- Upper deck of a 227 g camera drone. It carries an action camera on top and a video unit beneath.
- Datum: the craft's centre axis, x toward the tail.
- Stands on three posts with M2 threads at (-21.5, ±9.5) and (28, 0).
- The video unit hangs by M2 screws at (±10, ±10). Its antenna socket, at (12.6, 0), must be reached from above once the deck is fitted. The leads of the camera and of a radio antenna pass up just behind it.
- The camera's mount takes M2 screws at (-9, 0) and (7.5, 0).
- An antenna holder on the tail post has a key 5.9 mm wide and 1.4 mm deep, with its rear end at x = 21.45. The deck must stop it turning.
- Load: about 3 N from everything on the deck at full thrust, and crashes.
- Every gram counts. 2,000 a year.

Nine screws and one opening define this deck, so I draw material round them and leave out the rest. It is routed from 1.5 mm aluminium 7075-T6, which needs no forming tool.

Each post and video screw gets an ear of 2.6 mm radius, which leaves 1.5 mm round its 2.2 mm hole. Behind x = 11.5 the sides taper toward the tail post.

One window, 10.5 x 6 mm, does three jobs. Its front end lies over the antenna socket, its middle lets the leads through, and its rear end holds the antenna holder's key with 0.05 mm to spare on each side. Its corners have a 1.2 mm radius for the cutter.

The narrowest strips, beside the window's rear end, are about 2 mm wide and 7.3 mm from the tail post. Even with all 3 N on that post, the stress is 3 x 7.3 / (2 x 2 x 1.5² / 6) = 15 MPa.

CAD program (CadQuery, mm):

```python
"""Top plate."""

import cadquery as cq

M2_CLEAR = 2.2
NOSE_X = -22.3
NOTCH_R = 1.2
FRONT_POST, TAIL_POST = (-21.5, 9.5), (28, 0)
POSTS = [(FRONT_POST[0], -FRONT_POST[1]), FRONT_POST, TAIL_POST]
TOP_T = 1.5
TOP_HALF, TOP_EAR_R, TOP_SHOULDER_X, TOP_TAIL_HALF = 8.6, 2.6, 11.5, 2
VIDEO_PITCH = 20
MOUNT_SCREWS = [(-9, 0), (7.5, 0)]
WINDOW_X, WINDOW_W = (11, 21.5), 6  # over the video unit's antenna socket; its rear end keys the antenna holder


def square(pitch):
    return [(x * pitch / 2, y * pitch / 2) for x in (-1, 1) for y in (-1, 1)]


window = (
    cq.Workplane("XY")
    .center(sum(WINDOW_X) / 2, 0)
    .rect(WINDOW_X[1] - WINDOW_X[0], WINDOW_W)
    .extrude(TOP_T)
    .edges("|Z")
    .fillet(NOTCH_R)
)

front = (
    cq.Workplane("XY")
    .center((FRONT_POST[0] - VIDEO_PITCH / 2) / 2, 0)
    .rect(-FRONT_POST[0] - VIDEO_PITCH / 2, 2 * FRONT_POST[1] + 2)
    .extrude(TOP_T)
)

ears = (
    cq.Workplane("XY")
    .pushPoints(POSTS + square(VIDEO_PITCH))
    .circle(TOP_EAR_R)
    .extrude(TOP_T)
)

plate = (
    cq.Workplane("XY")
    .polyline([
        (NOSE_X, -TOP_HALF),
        (TOP_SHOULDER_X, -TOP_HALF),
        (TAIL_POST[0], -TOP_TAIL_HALF),
        (TAIL_POST[0], TOP_TAIL_HALF),
        (TOP_SHOULDER_X, TOP_HALF),
        (NOSE_X, TOP_HALF),
    ])
    .close()
    .extrude(TOP_T)
    .union(front)
    .union(ears)
    .edges("|Z")
    .fillet(NOTCH_R)
    .cut(window)
    .faces(">Z")
    .workplane(origin=(0, 0, 0))
    .pushPoints(POSTS + square(VIDEO_PITCH) + MOUNT_SCREWS)
    .hole(M2_CLEAR)
)

result = plate
```
